The rotating housing of a drone's direct-drive motor carries the magnets and the propeller at up to 2,900 rpm, with 210 N of lift and 11 N·m of torque. Heights count from the top of the upper bearing's inner ring, which is about 20 mm across and supports the housing. A 16 mm press-fit shaft has a 20 mm head whose underside lies at +26 mm. The magnet ring, with its own steel yoke, is 92 mm outside and runs from -30 to +2 mm; fixed windings reach +3.5 mm. The propeller's plate lies at +28 mm and takes four M4 screws at x = ±18, y = ±9 mm. A light fan cover needs two M3 threads 66 mm apart. Below, a fixed collar 102 mm inside has its rim at -34 mm. Cooling air must pass through. Make 16,000 a year for wet outdoor use.

Lift, torque and magnets all meet in this piece, and it needs true running surfaces at volume. I die-cast it in aluminium, then turn the magnet seat, hub and propeller seats. The casting carries 0.4 mm of stock on the hub's ends and the propeller seats.

The hub runs from 0 to +26 mm, between the bearing's inner ring and the shaft's head. Lift therefore presses the hub against that head and doesn't rely on the press fit. Four bosses rise to +28 mm for the propeller. At 20 mm from the axis, each screw carries 11 / (4 × 0.0201) = 137 N of the torque.

The skirt is 98 mm across, which leaves 2.5 to 3 mm of wall round the magnets and 2 mm to the fixed collar. A step at +2 mm stops the magnet ring. The 3.5 mm web clears the windings by 7 mm, and six 16 mm holes in it let the air through.

CAD program (CadQuery, mm):

```python
"""Motor bell. The brief's height 0, the top of the bearing's inner ring, lies at z = 66."""

import cadquery as cq

BELL_D, BELL_FROM, BELL_TO, BELL_WEB = 98, 31.5, 80, 3.5
COVER_SCREWS = [(0, -33), (0, 33)]
STATOR_TO = 66
MAGNET_D = 92
SHAFT_SEAT = 16
SHAFT_HEAD = 92
HUB_Z = 94
HUB_SCREWS = [(x, y) for x in (-18, 18) for y in (-9, 9)]
BELL_VENTS_PCD, BELL_VENTS = 68, 6

r, web, seat, hub, step = BELL_D / 2, BELL_TO - BELL_WEB, MAGNET_D / 2, SHAFT_SEAT / 2, STATOR_TO + 2

bell = (
    cq.Workplane("XZ")
    .polyline([
        (r, BELL_FROM),
        (r - 0.7, BELL_TO),
        (12.5, BELL_TO),
        (12, SHAFT_HEAD),
        (hub, SHAFT_HEAD),
        (hub, STATOR_TO),
        (10, STATOR_TO),
        (12, STATOR_TO + 3),
        (12.5, web),
        (seat - 1.8, web),
        (seat - 1.3, step),
        (seat, step),
        (seat, BELL_FROM + 0.5),
        (seat + 0.5, BELL_FROM),
    ])
    .close()
    .revolve(360, (0, 0, 0), (0, 1, 0))
)

bosses = (
    cq.Workplane("XY", origin=(0, 0, BELL_TO))
    .pushPoints(HUB_SCREWS)
    .circle(8.7 / 2)
    .extrude(HUB_Z - BELL_TO, taper=1.5)
)

# cooling air
vents = (
    cq.Workplane("XY", origin=(0, 0, web))
    .polarArray(BELL_VENTS_PCD / 2, 0, 360, BELL_VENTS)
    .circle(16 / 2)
    .extrude(BELL_WEB, taper=4)
)

hub_holes = cq.Workplane("XY", origin=(0, 0, web)).pushPoints(HUB_SCREWS).circle(4 / 2).extrude(HUB_Z - web)
cover_holes = cq.Workplane("XY", origin=(0, 0, web)).pushPoints(COVER_SCREWS).circle(3 / 2).extrude(BELL_WEB)

result = bell.union(bosses).cut(vents).cut(hub_holes).cut(cover_holes)
```
